- Holds the motor of a robot arm's joint and centres its parts on one axis.
- Datum: the reducer's rear face, z = 0; z counts to the rear.
- The reducer is 92 mm across. Eight M4 screws on an 84 mm circle pass through it and this part into the arm's casting, whose seat is at z = 6. Behind that seat the casting's bore is 77 mm. Ahead of it the bore is 92 mm, and centres both the reducer and this part.
- Stator: 70 mm across, from z = 12 to 30, bonded in. Its windings stand out 5 mm at each end, 66 mm across.
- Rear bearing of the rotor: 20 x 32 x 7, from z = 36 to 43. It must find its own place lengthwise before its adhesive sets.
- A brake seats at z = 45, centred on a 34 mm spigot, with three M3 screws on a 56 mm circle.
- A 5 mm way for the motor's leads, 28 mm off the axis. It meets a slot in the brake: seen from the rear, 30° clockwise from one of the brake's screws.
- Torque: 1.25 N m. The motor's heat must reach the casting.
- 180 a year.

Stator and bearing must share one axis, or the rotor runs off centre in its air gap. So I turn the part from 6061 bar and bore both seats in one clamping. Aluminium also leads the stator's heat to the flange and on into the casting.

The flange is 92 mm across and 6 mm thick, clamped between reducer and casting by the eight screws. Its rim centres the part in the casting, so I turn it in the same clamping as the seats. Behind it the body is 76 mm, 0.5 mm clear of the casting all round, with a 3 mm wall around the stator. A 1 mm shoulder stops the stator at z = 30, and the windings end 1 mm before the rear wall.

That wall is 9 mm thick and holds the bearing. Its seat runs 0.5 mm deeper than the bearing needs. If the bearing touched bottom, tightening the flange would load it against the reducer's own bearing. Here it is bonded where it comes to stand.

The rear has a 1 mm spigot for the brake, three M3 threads and the hole for the leads.

The model, in CadQuery:

```python
"""Large motor can. Here z = 0 is the joint's output face and the rear points to -z: the reducer's rear face, the brief's datum, lies at z = -38."""

import cadquery as cq

gear, gear_z, seat_z = 92, -38, -44
bolts, bolt, bolt_pcd = 8, 4, 84
stator, stack = 70, (-68, -50)
can, can_z = 76, -83
bearing, bearing_z = (20, 32, 7), -81
board_pcd, board_bolt, lead_r = 56, 3, 28
LEAD_HOLE = 5
BEARING_ROOM = 0.5  # behind the rotor's rear bearing, which finds its own place in the can before its adhesive sets
CLEAR = {2.5: 2.9, 3: 3.4, 4: 4.5, 5: 5.5, 6: 6.6, 8: 9, 10: 11}

pilot = bearing[1] / 2 + 1  # centres the brake
motor_can_outline = [
    (gear / 2 - 0.5, gear_z),
    (gear / 2 - 0.02, gear_z - 0.5),
    (gear / 2 - 0.02, seat_z),
    (can / 2, seat_z),
    (can / 2, can_z + 1),
    (can / 2 - 1, can_z),
    (pilot - 0.02, can_z),
    (pilot - 0.02, can_z - 0.7),
    (pilot - 0.32, can_z - 1),
]

bond, seat, floor = stator / 2 + 0.025, bearing[1] / 2 + 0.005, bearing_z + bearing[2]
motor_can_bore = [
    (bond + 0.5, gear_z),
    (bond, gear_z - 0.5),
    (bond, stack[0]),
    (stator / 2 - 1, stack[0]),
    (stator / 2 - 1, floor),
    (seat + 0.4, floor),
    (seat, floor - 0.4),
    (seat, bearing_z - BEARING_ROOM),
    (seat - 1.4, bearing_z - BEARING_ROOM),
    (seat - 1.4, can_z - 1),
]

gear_bolts = (
    cq.Workplane("XY", origin=(0, 0, seat_z))
    .polarArray(bolt_pcd / 2, 180 / bolts, 360, bolts)
    .circle(CLEAR[bolt] / 2)
    .extrude(gear_z - seat_z)
)
brake_bolts = (
    cq.Workplane("XY", origin=(0, 0, can_z))
    .polarArray(board_pcd / 2, 90, 360, 3)
    .circle(board_bolt / 2)
    .extrude(bearing[2] + 2)
)
# motor leads
lead_hole = (
    cq.Workplane("XY", origin=(0, 0, can_z))
    .center(lead_r, 0)
    .circle(LEAD_HOLE / 2)
    .extrude(bearing[2] + 2)
)

result = (
    cq.Workplane("XZ")
    .polyline([*motor_can_outline, *motor_can_bore[::-1]])
    .close()
    .revolve(360, (0, 0, 0), (0, 1, 0))
    .cut(gear_bolts)
    .cut(brake_bolts)
    .cut(lead_hole)
)
```
